Design the bearing holder for the free end of a brush roller. It must come out of the brush housing together with the roller, downward, without tools, once a guard plate below has been taken off.

Datum: the roller's axis at the inner face of the housing's end wall, x outward. The wall is 2.5 mm thick and has a slot, round above with a 10.4 mm radius, open and slightly widening downward. The guard's top face lies 11 mm below the axis. Outside, the space is free up to x = 7.5.

The bearing is a 688 (8 x 16 x 5 mm), at x = -1 to 4. The roller's turning flange, 21.2 mm across, ends at x = -2.2. The load is up to 18 N, upward from the floor, at 1,300 rpm. Hair and fine dust are everywhere, so the bearing's outer end should be closed. Plan for 6,000 a year.

The housing's slot supports the cap from above and the guard closes it from below, so it needs no screw. Its body is round on top with a 10.3 mm radius, 0.1 mm less than the slot. Below, it narrows to a flat that rests on the guard and keeps it from turning.

A flange of 24.6 mm diameter and 1.3 mm thickness lies inside the wall, 0.4 mm off it, and stops the cap from moving outward. It is cut flat at the bottom, level with the body. The cap runs from x = -1.7, which leaves 0.5 mm to the turning flange, to x = 5.9, inside the free space.

It is moulded in acetal, and the bearing seat is then bored to 15.96 mm, because a moulded bore would carry draft. A 13 mm relief behind the seat frees the inner ring, and 1.3 mm of wall closes the end against dust.

CAD program (CadQuery, mm):

```python
"""Roller cap. Holds the idle bearing, and lifts out with the roller.

The roller's axis is z, which points outward, and y is up. z = 0 is the cap's inner end, at x = -1.7 in the brief."""

from math import acos, atan2, cos, degrees, hypot, radians, sin, sqrt
import cadquery as cq


def step(point, length, angle):
    return point[0] + length * cos(radians(angle)), point[1] + length * sin(radians(angle))


DRAFT = 0.6
HEAD_RIM = -11
R_CAP = 10.3
R_FOOT = 2
FOOT_X, FOOT_Y = 5, HEAD_RIM + R_FOOT

ROLLER_BORE = 15.96


def cap_plan():
    """The outline of a belt round the cap's circle and its two feet."""
    left, right = (-FOOT_X, FOOT_Y), (FOOT_X, FOOT_Y)
    # the direction in which the right side of the belt faces
    side = degrees(atan2(-FOOT_Y, -FOOT_X) - acos((R_FOOT - R_CAP) / hypot(FOOT_X, FOOT_Y)))
    corner = (side - 90) / 2
    return (
        cq.Workplane("XY")
        .moveTo(*step((0, 0), R_CAP, side))
        .threePointArc((0, R_CAP), step((0, 0), R_CAP, 180 - side))
        .lineTo(*step(left, R_FOOT, 180 - side))
        .threePointArc(step(left, R_FOOT, 180 - corner), (-FOOT_X, HEAD_RIM))
        .lineTo(FOOT_X, HEAD_RIM)
        .threePointArc(step(right, R_FOOT, corner), step(right, R_FOOT, side))
        .close()
    )


CAP_SEAT = (0, 5.7)

cap = cap_plan().extrude(7.6, taper=DRAFT)

# flange, cut off flat at the head's rim
r_flange = R_CAP + 2
x_flat = sqrt(r_flange**2 - HEAD_RIM**2)
flange = (
    cq.Workplane("XY")
    .moveTo(x_flat, HEAD_RIM)
    .threePointArc((0, r_flange), (-x_flat, HEAD_RIM))
    .close()
    .extrude(1.3)
)

# a press seat with a lead-in
mouth, floor = CAP_SEAT
seat = cq.Workplane("XY", origin=(0, 0, mouth)).circle(ROLLER_BORE / 2).extrude(floor - mouth)
lead_in = (
    cq.Workplane("XY", origin=(0, 0, mouth))
    .circle((round(ROLLER_BORE) + 0.5) / 2)
    .extrude(0.7, taper=40)
)
relief = cq.Workplane("XY", origin=(0, 0, 5.7)).circle(13 / 2).extrude(0.6)

result = cap.union(flange).cut(seat).cut(lead_in).cut(relief)
```
